- A fixed axle for one free-running roller in a pallet deck; the roller turns on it, pushed by hand.
- Held between two channel webs 920 mm apart and 6 mm thick, each with an 11 mm hole on the axle's line.
- Datum, each axle end: a 7 mm spacer, then a 6204 bearing (20 mm bore, 14 mm wide), which reaches 21 mm in.
- The roller's tube has a 70 mm bore.
- Load: 1.4 kN a roller with the pallet at rest; allow 3 kN as it rolls on over a few rollers.
- Oily press shop, knocks from skids.
- 360 a year.

At 360 a year, this should be little more than a cut bar. I use 21 mm bright S235, sawn to 920 mm, and grind only the last 24 mm at each end to 20.01 mm for a light press in the bearing. The seat runs 3 mm past the bearing. The spacer and the web keep the bearing from moving outward, so no circlip groove is needed.

Each end is tapped M10, 22 mm deep. An M10 × 25 screw enters 19 mm beyond the web and draws the axle's end face hard against it, so the axle also ties the two channels together.

The load enters only 14 mm from the web: 1.5 kN × 14 mm = 21 N m. On the drilled 20 mm seat that is about 28 MPa, so mild steel is enough. The bearing's bore sets the diameter, not strength.

The part in CadQuery (millimetres):

```python
"""Roller axle, along x; the origin is at its middle, 460 mm from each end."""

import cadquery as cq

PITCH = {3: 0.5, 4: 0.7, 5: 0.8, 6: 1, 8: 1.25, 10: 1.5, 12: 1.75, 20: 2.5}  # ISO metric coarse
SEAT_FIT = 0.01
PLATFORM_W = 1000
DECK_CHANNEL = (80, 40, 6)
DECK_INSIDE = PLATFORM_W - 2 * DECK_CHANNEL[1]
BEARING_6204 = (20, 47, 14)
AXLE_D = 21
AXLE_SEAT = 24


def blind_threads(body, d, depth, face):
    """Blind tapped hole in the middle of a face, drilled three pitches deeper than the thread."""
    pitch = PITCH[d]
    body = body.faces(face).workplane().hole(d, depth)
    return body.faces(face).workplane().hole(round(d - pitch + 0.001, 1), depth + 3 * pitch)


length = DECK_INSIDE

axle = (
    cq.Workplane("YZ", origin=(AXLE_SEAT - length / 2, 0, 0))
    .circle(AXLE_D / 2)
    .extrude(length - 2 * AXLE_SEAT)
)
seats = (
    cq.Workplane("YZ", origin=(-length / 2, 0, 0))
    .circle((BEARING_6204[0] + SEAT_FIT) / 2)
    .extrude(length)
)
result = axle.union(seats)
for end in ("<X", ">X"):
    result = blind_threads(result, 10, 22, end)
```
